This plate carries the screw drive that lifts a furnace on a column. Datum: the column's axis; x right, y back, in mm.

- Four spacers hold it 26 above the base, with M5 screws at (22, −39), (134, −39), (133, 44), (86, 44).
- Two 6 mm dowels reach 8 into it at (10, −40) and (110, 44). Their distance varies by ±0.11.
- Lead screw at (42, 0) in two 8×22×7 bearings, kept by a cap with three M3 screws on a 30 circle. Thrust: 290 N down, 75 N up.
- Upright 12 mm rods at (0, −30) and (50, −32), each with an M5 thread in its foot.
- Motor, 42 in diameter, at (102, 0). Its carrier below has M4 nuts at ±18, ±27 from it, and must slide 2 each way along x, set from above.
- A switch rail bolts to a rear face at y 31.5, with M4 at x 42 and 58.
- Cables hang within 15 of the column's axis.
- The nut comes down to 24 above the plate's underside.

Screw and rods must stand parallel, so their seats belong in one piece and one set-up. The plate is milled from 6061-T6.

The bearings set its thickness: 14 mm for the pair and 4 mm for the shoulder below, 18 mm in all. The 290 N shears that shoulder with 290 / (π × 22 × 4) = 1 MPa. The top stays 6 mm under the nut, which is room for the cap. The rods sit 12 mm deep, and are pulled down by screws from below.

Two round dowel holes would bind when the dowels' distance varies. So one hole is round, 6.02 mm, and the other is a slot 8 mm long that points at the first. It stops rotation only. Both have a lead-in of 0.5 mm.

The motor passes through a 48 mm hole, and 9 × 5 mm slots let its screws move 2.5 mm each way. The outline is cut away round the column's axis, where the cables hang.

CAD program (build123d, mm):

```python
"""Lift plate. One dowel locates it, in a reamed hole. The other only keeps it from turning, in a slot that points at the first."""

import math
from build123d import *

UP = (0, 0, 1)
DOWN = (0, 0, -1)
RIGHT = (1, 0, 0)
FRONT = (0, -1, 0)
BACK = (0, 1, 0)
PITCH = {2: 0.4, 2.5: 0.45, 3: 0.5, 4: 0.7, 5: 0.8, 6: 1, 8: 1.25}  # ISO metric coarse
CLEAR = {2: 2.4, 2.5: 2.9, 3: 3.4, 4: 4.5, 5: 5.5, 6: 6.6}  # ISO 273 medium
THIRDS = (0, 120, 240)
LIFT_PLATE_Z, LIFT_PLATE_T = 44, 18
LIFT_PLATE_TOP = LIFT_PLATE_Z + LIFT_PLATE_T
LIFT_SPACERS = [(22, -39), (134, -39), (133, 44), (86, 44)]
LIFT_PINS, LIFT_PIN_D = [(10, -40), (110, 44)], 6  # dowels between base and lift plate
LIFT_PIN_SEAT, LIFT_PIN_SLOT, LIFT_PIN_LEAD = LIFT_PIN_D + 0.02, 8, 0.5  # a hole for the first, and a slot for the second
LIFT_PIN_ANGLE = math.degrees(math.atan2(LIFT_PINS[1][1] - LIFT_PINS[0][1], LIFT_PINS[1][0] - LIFT_PINS[0][0]))
SCREW_AT, ROD_AT, TORQUE_ROD_AT, BELT_CENTRES = (42, 0), (0, -30), (50, -32), 60
MOTOR_AT = (SCREW_AT[0] + BELT_CENTRES, 0)
MOTOR_D = 42
MOTOR_PLATE_SCREWS, MOTOR_SLOT = [(u, v) for u in (-18, 18) for v in (-27, 27)], (9, 5)
BEARING_D = 22
BEARING_W = 7
CAP_PCD = 30
GUIDE_ROD_D = 12
GUIDE_ROD_Z = (50, 249)
RAIL_X = 50
RAIL_Y = 31.5
RAIL_SCREWS = [(RAIL_X + u, LIFT_PLATE_Z + LIFT_PLATE_T / 2) for u in (-8, 8)]


def polar(r, angle):
    return r * math.cos(math.radians(angle)), r * math.sin(math.radians(angle))


def circle(d, angles):
    return [polar(d / 2, a) for a in angles]


def at(x, y, z, way=UP):
    """A place whose z axis points the given way: out of a hole, toward a screw's head."""
    return Location(Plane((x, y, z), x_dir=RIGHT if abs(way[0]) < 1e-6 else Vector(UP).cross(Vector(way)), z_dir=way))


def level(points, z, way=UP, frame=Location()):
    return [frame * at(x, y, z, way) for x, y in points]


def wall(points, y, way=FRONT):
    return [at(x, y, z, way) for x, z in points]


def about(centre, points):
    return [(centre[0] + u, centre[1] + v) for u, v in points]


UNDER = (Align.CENTER, Align.CENTER, Align.MAX)


def drill(places, d, deep, lead=0):
    """Holes below the places; lead is the chamfer at the mouth."""
    with Locations(*places):
        Cylinder(d / 2, deep, align=UNDER, mode=Mode.SUBTRACT)
        if lead:
            Cone(d / 2, d / 2 + lead, lead, align=UNDER, mode=Mode.SUBTRACT)


def blind(places, d, deep, lead=0):
    """Holes that end in the point of a 140 degree drill."""
    drill(places, d, deep, lead)
    with Locations(*(p * Pos(0, 0, -deep) for p in places)):
        Cone(0, d / 2, d / 2 * math.tan(math.radians(20)), align=UNDER, mode=Mode.SUBTRACT)


def tap(places, m, deep):
    """Blind threads, with three pitches of tapping hole below them."""
    drill(places, m, deep)
    blind(places, m - PITCH[m], deep + 3 * PITCH[m])


def window(places, w, h, deep, r=0):
    """Rectangular cut-outs below the places; with r = None, slots with round ends."""
    with BuildSketch(*(Plane(p) for p in places)) as sketch:
        if r is None:
            SlotOverall(max(w, h), min(w, h), rotation=90 * (h > w))
        else:
            RectangleRounded(w, h, r) if r else Rectangle(w, h)
    extrude(sketch.sketch, amount=-deep, mode=Mode.SUBTRACT)


t, (hole, slot) = LIFT_PLATE_T, LIFT_PINS
with BuildPart() as part:
    with BuildSketch() as plan:
        Polygon((-13, -46), (142, -46), (142, 54), (76, 54), (76, RAIL_Y), (20, RAIL_Y), (20, -18), (-13, -18), align=None)
        fillet(plan.vertices(), 9)
    extrude(amount=t)
    drill([at(*SCREW_AT, t)], BEARING_D, 2 * BEARING_W, 0.5)
    drill([at(*SCREW_AT, t)], BEARING_D - 3, t)
    drill(level([ROD_AT, TORQUE_ROD_AT], t), GUIDE_ROD_D, LIFT_PLATE_TOP - GUIDE_ROD_Z[0], 0.5)
    drill(level([ROD_AT, TORQUE_ROD_AT], t), CLEAR[5], t)
    drill(level(LIFT_SPACERS, t), CLEAR[5], t)
    drill([at(*hole, 0, DOWN)], LIFT_PIN_SEAT, t, LIFT_PIN_LEAD)
    window([at(*slot, t) * Rot(0, 0, LIFT_PIN_ANGLE)], LIFT_PIN_SLOT, LIFT_PIN_SEAT, t, None)
    chamfer(part.edges(Select.LAST).group_by(Axis.Z)[0], LIFT_PIN_LEAD)
    drill([at(*MOTOR_AT, t)], MOTOR_D + 6, t)
    tap(level(about(SCREW_AT, circle(CAP_PCD, THIRDS)), t), 3, 7)
    tap(wall(about((0, -LIFT_PLATE_Z), RAIL_SCREWS), RAIL_Y, BACK), 4, 9)
    window(level(about(MOTOR_AT, MOTOR_PLATE_SCREWS), t), *MOTOR_SLOT, t, None)  # they set the belt's tension, from above

result = part.part
```
